We need the piece that joins two uprights to the two columns of a small table in an assembly machine. Twelve a year.

Take the datum midway between the uprights, at their top. The uprights are 12 mm thick and 110 mm long in Y, centred at X ±40. Each has M6 threads, 15 deep, in its top edge at Y ±42.

The columns are 40 x 40 mm, centred at X -16 and X +26, both at Y -11. An M8 screw comes down the bore of each and reaches 18 mm below its foot. The columns are cut to suit your height, up to 35 mm.

A post has its face at X -76; stay 5 mm clear of it. The table may take a 100 N knock in Y, 235 mm above your top face. Dry indoor air.

The two pairs of fixings don't line up, so one solid plate bridges them: 118 x 116 x 25 mm, milled from 6061 aluminium and anodised. Its left edge is at X -61, 15 mm from the post.

The M8 screws set the thickness. They reach 18 mm down, and 25 mm holds all of that thread, 2.25 diameters, with 7 mm left below. The columns therefore need no nuts underneath, where a spanner would have to go between the uprights.

Four Ø6.6 holes take screws down into the uprights. At Y ±42 their heads lie clear of the columns, fore and aft.

The knock makes 100 × 260 = 26 N·m at the uprights. Over screw rows 84 mm apart that is 310 N a row, or 155 N a screw, which is little for M6.

CAD program (CadQuery, mm):

```python
"""Side riser plate, drawn where it stands in the machine's plan, but with its underside at Z 0: the datum midway between the uprights, at their top, is at (190, -190, 0)."""

import cadquery as cq

CLEARANCE = {3: 3.4, 4: 4.5, 5: 5.5, 6: 6.6, 8: 9, 10: 11}


def grid(xs, ys):
    return [(x, y) for x in xs for y in ys]


def both(size):
    return (-size, size)


SIDE_RISER_X = (150, 230)
SIDE_RISER_Y = -190
SIDE_RISER_FEET = both(42)
SIDE_PLATE_X, SIDE_PLATE_T, TABLE_COLUMNS = (129, 247), 25, grid((174, 216), [-201])


def holes(body, points, d):
    """Holes through the plate, square to its top."""
    return body.cut(cq.Workplane("XY").pushPoints(points).circle(d / 2).extrude(SIDE_PLATE_T))


def plate(xs, ys, thickness, corner=3):
    return (
        cq.Workplane("XY")
        .center(sum(xs) / 2, sum(ys) / 2)
        .rect(xs[1] - xs[0], ys[1] - ys[0])
        .extrude(thickness)
        .edges("|Z")
        .fillet(corner)
    )


def side_riser_feet():
    return grid(SIDE_RISER_X, [SIDE_RISER_Y + dy for dy in SIDE_RISER_FEET])


top = plate(SIDE_PLATE_X, (SIDE_RISER_Y - 58, SIDE_RISER_Y + 58), SIDE_PLATE_T, 2)
top = holes(top, side_riser_feet(), CLEARANCE[6])
top = holes(top, TABLE_COLUMNS, 8)

result = top
```
